In the wheel gearbox of a robot vacuum cleaner, this piece turns on a fixed 2 mm steel pin and links the last two stages. Axial positions count from the lower of two seats on that pin, which are 10.9 mm apart. A pinion of 14 teeth, module 0.6, shift +0.3, drives it from an axis 16.8 mm away, and has teeth from 6.4 to 10.9 mm. On the other side, also at 16.8 mm, it drives a gear of 30 teeth, module 0.8, shift −0.3, with teeth from 0.1 to 6.1 mm, on a shaft of 7 mm diameter. The reductions are 3:1 and 2.5:1. The wheel's torque peaks at 0.4 N m; in normal driving this piece turns at about 180 rpm. Two go into each cleaner, 120,000 a year.

The ratios ask for 42 teeth of module 0.6 and 12 of module 0.8. Both rings are moulded as one piece of acetal, so no joint has to carry the torque between them.

The small ring has the hardest job: 0.4 N m at the driven gear's 12 mm pitch radius is 33 N. Over 6 mm of width that is about 23 MPa at the tooth root, roughly a third of what acetal bears. A shift of +0.3 keeps its 12 teeth from being undercut.

The large ring is 3.5 mm wide and lies at the upper end, beyond the driven gear. Its tips reach 13.0 mm, so it passes the 7 mm shaft with 0.3 mm to spare.

At 10.5 mm long the piece has 0.4 mm of end play. The 2.2 mm bore turns freely on the pin with grease; at 180 rpm it needs no bush.

The part in build123d (millimetres):

```python
"""Third gear, drawn upside down: z = 0 is its upper end, at the large ring, and z runs down toward the lower seat."""

import math
from build123d import *

DRAFT = 0.75
MIDDLE = (0.6, 14, 42)
FINAL = (0.8, 12, 30)
SHIFT, BACKLASH = 0.3, 0.12
GEAR_BORE = 2.2


def polar(r, angle, about=(0, 0)):
    return about[0] + r * math.cos(math.radians(angle)), about[1] + r * math.sin(math.radians(angle))


def discs(d, *points):
    with BuildSketch() as sketch:
        with Locations(*(points or [(0, 0)])):
            Circle(d / 2)
    return sketch.sketch


def toothed(module, teeth, shift):
    """Involute teeth of 20 degrees, the first on +x."""
    pitch_r, pressure = module * teeth / 2, math.radians(20)
    base_r, tip_r, root_r = pitch_r * math.cos(pressure), pitch_r + module * (1 + shift), pitch_r - module * (1.25 - shift)
    thickness = module * (math.pi / 2 + 2 * shift * math.tan(pressure)) - BACKLASH / 2

    def half(r):
        roll = math.acos(min(base_r / r, 1))
        return math.degrees(thickness / 2 / pitch_r + math.tan(pressure) - pressure - math.tan(roll) + roll)

    low_r = max(base_r, root_r)
    flank = [root_r, (low_r + tip_r) / 2 - 0.1 * module, tip_r]
    with BuildSketch() as sketch:
        with BuildLine():
            for k in range(teeth):
                middle, following = 360 * k / teeth, 360 * (k + 1) / teeth
                ThreePointArc(*[polar(r, middle - half(r)) for r in flank])
                Line(polar(tip_r, middle - half(tip_r)), polar(tip_r, middle + half(tip_r)))
                ThreePointArc(*[polar(r, middle + half(r)) for r in flank[::-1]])
                Line(polar(root_r, middle + half(root_r)), polar(root_r, following - half(root_r)))
        make_face()
    return sketch.sketch


def pinion_of(stage):
    return toothed(stage[0], stage[1], SHIFT)


def wheel_of(stage):
    return toothed(stage[0], stage[2], -SHIFT)


def drafted(sketch, z0, z1, draft=DRAFT):
    """The sketch, or list of sketches, at its full size at z0, narrowing by the draft toward z1."""
    solids = []
    for face in [face for one in (sketch if isinstance(sketch, list) else [sketch]) for face in one.faces()]:
        face = face if face.normal_at().Z > 0 else -face
        solid = extrude(face, abs(z1 - z0), taper=draft, mode=Mode.PRIVATE).solid()
        solids.append((solid if z1 > z0 else solid.mirror(Plane.XY)).moved(Location((0, 0, z0))))
    return Part(solids)


def sink(sketch, z0, z1, draft=DRAFT):
    add(drafted(sketch, z0, z1, draft), mode=Mode.SUBTRACT)


driven = MIDDLE
wheel_w = 3.5
driving = FINAL
length = 10.5

with BuildPart() as gear:
    extrude(wheel_of(driven), wheel_w)
    extrude(pinion_of(driving), length)
    sink(discs(GEAR_BORE), 0, length, 0)

result = gear.part
```
